- Holds a plug in the end of a glass pressure column; users unscrew it by hand, often with wet gloves.
- Datum: the plug's flat top face, 29 mm across, which the cap presses on.
- A collar on the tube has an M38 × 1.5 external thread from 15 to 21 mm below the datum. Its lugs, within 36 mm diameter, rise to 10.5 mm below.
- The plug's head is 30 mm across. A boss, 11.5 mm across, rises 3.5 mm above the datum and carries a connector 11.4 mm across. The cap must lift off over both, and stay clear of the connector's seat on the boss.
- The packed bed starts 27 mm below the datum and must stay visible.
- Widest point: 50 mm.
- Load: 506 N upward for days, 663 N at proof; about 1 N m by hand.
- Off in five turns or fewer. Laid on its side, it must not roll away.
- 4 to 40 °C, splashes of buffer and ethanol.
- Quantity: 4,000 a year.

The cap is a threaded cup with a hole in its ceiling. Acetal is stiff, runs smoothly on a thread and tolerates the splashes. At 4,000 a year, injection moulding delivers thread, ribs and flats in one step.

The ceiling is 3 mm thick, which leaves 0.5 mm below the connector's seat. Its 12.5 mm hole clears the boss by 0.5 mm a side. Creep of this ceiling under 506 N needs a long pressure test.

The cap is 24.5 mm long, so its mouth ends 5.5 mm short of the bed. It leaves the collar after 6 mm, or four turns. Above the thread the bore is 36 mm, just under the thread's minor diameter, so the threaded core can unscrew through the mouth.

Outside, a bulge 44.5 mm across is the parting line. Above it, 120 fine ribs give wet fingers a grip. Five flats around the bulge stop the cap rolling, and let the mould hold it while the core turns.

The part in build123d (millimetres):

```python
"""Retaining cap, measured upward from its mouth; the brief's datum, the plug's top face, is at z = 21.5."""

from math import radians, sqrt, tan
from build123d import *

DRAFT = 1  # degrees, on the moulded pieces
SLOPE = tan(radians(DRAFT))
THREAD_D, THREAD_P = 38, 1.5  # M38 x 1.5
CAP_L, CAP_D, BULGE_Z, FLANK_R = 24.5, 44.5, 4.5, 36
MOUTH_FILLET, TOP_FILLET = 2.5, 2
BAND_Z, SERRATIONS, SERRATION_DEPTH = 14, 120, 0.3
FLATS, FLAT_R, FLAT_DRAFT = 5, 21.15, 0.6
CEILING_T, CEILING_FILLET, CAP_HOLE_D = 3, 2, 12.5  # the hole passes over the connector
MOUTH_D, MOUTH_L, CAP_THREAD_END, CHAMBER_D = 38.4, 0.5, 11, 36


def flank(z):
    """Radius of the retaining cap's bulge at height z."""
    return CAP_D / 2 - FLANK_R + sqrt(FLANK_R**2 - (z - BULGE_Z) ** 2)


ceiling, band_r = CAP_L - CEILING_T, flank(BAND_Z)
with BuildPart() as cap:
    with BuildSketch(Plane.XZ) as outline:
        with BuildLine():
            ThreePointArc((flank(0), 0), (CAP_D / 2, BULGE_Z), (band_r, BAND_Z))
            Polyline((band_r, BAND_Z), (band_r - (CAP_L - BAND_Z) * SLOPE, CAP_L),
                     (CAP_HOLE_D / 2, CAP_L), (CAP_HOLE_D / 2 + CEILING_T * SLOPE, ceiling),
                     (CHAMBER_D / 2 - (ceiling - CAP_THREAD_END - THREAD_P) * SLOPE, ceiling),
                     (CHAMBER_D / 2, CAP_THREAD_END + THREAD_P), (THREAD_D / 2, CAP_THREAD_END),
                     (THREAD_D / 2, MOUTH_L), (MOUTH_D / 2, 0), (flank(0), 0))
        make_face()
        for level, radius in ((-2, CEILING_FILLET), (-1, TOP_FILLET), (0, MOUTH_FILLET)):
            fillet(outline.vertices().group_by(Axis.Y)[level].sort_by(Axis.X)[-1], radius)
    revolve(axis=Axis.Z)
    # Flats against rolling, drafted both ways from the parting line at the bulge
    lean = tan(radians(FLAT_DRAFT))
    with BuildPart(mode=Mode.PRIVATE) as flat:
        with BuildSketch(Plane.XZ):
            with BuildLine():
                Polyline((FLAT_R - BULGE_Z * lean, 0), (FLAT_R, BULGE_Z), (FLAT_R - (BAND_Z - BULGE_Z) * lean, BAND_Z),
                         (CAP_D, BAND_Z), (CAP_D, 0), close=True)
            make_face()
        extrude(amount=CAP_D / 2, both=True)
    with PolarLocations(0, FLATS, start_angle=-90):
        add(flat.part, mode=Mode.SUBTRACT)
    # Ribbed band
    with BuildPart(mode=Mode.PRIVATE) as serration:
        with BuildSketch(Plane.XY.offset(BAND_Z)):
            with Locations((band_r, 0)):
                RegularPolygon(SERRATION_DEPTH, 4)
        extrude(amount=CAP_L - BAND_Z, dir=(-SLOPE, 0, 1))
    with PolarLocations(0, SERRATIONS):
        add(serration.part, mode=Mode.SUBTRACT)

result = cap.part
```
